Inside an oven's base a gas valve has to be joined to a manifold. Both carry two-ferrule compression fittings for 6.35 mm tube, whose axes lie in one level plane and cross at a right angle. From that crossing it is 48.9 mm to the stop inside the valve's fitting and 101.1 mm to the one in the manifold's, and the tube must bottom on both. Each fitting swallows 15.2 mm, which has to be straight and round for the ferrules to seal. The line sees full vacuum, and nitrogen at 1 bar gauge at most, at room temperature. One goes in each oven, 600 a year.

Two fittings at a right angle could be joined by an elbow, but that adds two more joints that may leak into the vacuum. One bent tube has only its two ends.

It is 304 tube, 6.35 mm outside with a 0.9 mm wall, firm enough for the ferrules to grip. The pressure itself asks for almost nothing.

A single bend of 14.5 mm radius turns the corner. The short leg then has 48.9 - 14.5 = 34.4 mm of straight tube. The fitting takes 15.2 mm of it, so 19 mm stay free between nut and bend, and the ferrules bite on tube that the bender has not made oval. The long leg has 86.6 mm. Cut length is about 144 mm. The tube is passivated after bending.

The part in CadQuery (millimetres):

```python
"""Vent branch."""

import cadquery as cq

LARGE_TUBE, SMALL_TUBE, TUBE_WALL = 9.525, 6.35, 0.9  # 3/8 and 1/4 inch
SPOT_DEPTH = 0.3
FITTING_STOP = {LARGE_TUBE: 13.4, SMALL_TUBE: 12}  # from the port's face to the stop in the fitting on which the tube bottoms
TUBE_BEND = {LARGE_TUBE: 19, SMALL_TUBE: 14.5}
OVERLAY_T = 0.25
GAUGE_Y = -81.5
VALVE_Y = -158


class Valve:
    """An angle valve with a soft seat."""

    def __init__(self, tube, bar, side_port):
        self.tube = tube
        self.bar = bar  # along the side port, and across it
        self.side_port = side_port  # from the panel's face


VENT = Valve(tube=SMALL_TUBE, bar=(31.75, 19.05), side_port=-17.5)
MANIFOLD_X = 130
BRANCH_PORT_X = MANIFOLD_X + SPOT_DEPTH


def branch_x(v):
    return -OVERLAY_T - v.side_port


v = VENT

stop = FITTING_STOP[v.tube]
radius = TUBE_BEND[v.tube]
start_y = VALVE_Y + v.bar[0] / 2 - SPOT_DEPTH + stop - GAUGE_Y
end_x = BRANCH_PORT_X - stop - branch_x(v)

path = (
    cq.Workplane("XY")
    .moveTo(0, start_y)
    .lineTo(0, -radius)
    .tangentArcPoint((radius, radius))
    .lineTo(end_x, 0)
)

result = (
    cq.Workplane("XZ", origin=(0, start_y, 0))
    .circle(v.tube / 2)
    .circle(v.tube / 2 - TUBE_WALL)
    .sweep(path)
)
```
